- A sheet for the stator of a small three-phase tachogenerator, which reports a servo motor's speed.
- Inside it turns a six-pole ring magnet, 30 across.
- Outside, the stack is bonded into a 58 mm bore. The tip of a 3 mm dowel reaches in to 28 mm from the axis and fixes the stack's angle.
- The winding is nine coils, with 72 wires of 0.4 mm in each slot, over a 0.2 mm coat of fused powder.
- Stack length 10 mm, of 0.5 mm sheets; 60,000 sheets a year.

Nine coils with two sides each need 18 slots, one for each pole and phase. The sheet is stamped from 0.5 mm M400-50A in a progressive die.

The bore is 31.2, which leaves a 0.6 mm gap to the magnet. The slots widen from 3 mm to 4.6 mm outward, so the teeth between them stay about 3.2 wide and carry flux evenly. Their ends are full rounds, since sharp inside corners would fill with powder and wear the punch first; it is over outside edges that powder draws thin. A 1.4 mm mouth lets the 0.4 mm wire in and still leaves broad tooth tips.

Behind the slots 4.1 mm of iron remains. The rim is 57.85 across, which leaves 0.15 on the diameter for adhesive. One notch, 3.2 wide, takes the dowel with 0.2 to spare at its floor, so every stack goes in at the same angle.

The part in CadQuery (millimetres):

```python
"""Tacho lamination."""

import math
import cadquery as cq

SHEET = 0.5
SLOTS = 18
NOTCH_W = 3.2
NOTCH_DEPTH = 1.2
TACHO_D = 58
TACHO_BORE = 31.2
TACHO_SLOT, TACHO_SLOT_GAP = ((18.2, 3), (22.5, 4.6)), 1.4  # radius and width of each end of a slot
GLUE_GAP = 0.15
TACHO_NOTCH = 90


def polar(radius, angle):
    return radius * math.cos(math.radians(angle)), radius * math.sin(math.radians(angle))


def notch(outside):
    floor, mouth = outside / 2 - NOTCH_DEPTH, outside / 2 + 0.5
    return (
        cq.Workplane("XY")
        .center((floor + mouth) / 2, 0)
        .rect(mouth - floor, NOTCH_W)
        .extrude(SHEET)
        .edges("|Z")
        .fillet(0.3)
    )


def tacho_slot():
    (near, narrow), (far, wide) = TACHO_SLOT
    slope = math.degrees(math.asin((wide - narrow) / 2 / (far - near)))
    ax, ay = polar(narrow / 2, 90 + slope)
    bx, by = polar(wide / 2, 90 + slope)
    ax, bx = ax + near, bx + far
    return (
        cq.Workplane("XY")
        .moveTo(ax, ay)
        .lineTo(bx, by)
        .threePointArc((far + wide / 2, 0), (bx, -by))
        .lineTo(ax, -ay)
        .threePointArc((near - narrow / 2, 0), (ax, ay))
        .close()
        .extrude(SHEET)
    )


lamination = (
    cq.Workplane("XY")
    .circle((TACHO_D - GLUE_GAP) / 2)
    .circle(TACHO_BORE / 2)
    .extrude(SHEET)
)

slot = tacho_slot().union(
    cq.Workplane("XY").center(TACHO_BORE / 2, 0).rect(4, TACHO_SLOT_GAP).extrude(SHEET)
)
for i in range(SLOTS):
    lamination = lamination.cut(slot.rotate((0, 0, 0), (0, 0, 1), i * 360 / SLOTS))

lamination = lamination.cut(notch(TACHO_D).rotate((0, 0, 0), (0, 0, 1), TACHO_NOTCH))

result = lamination
```
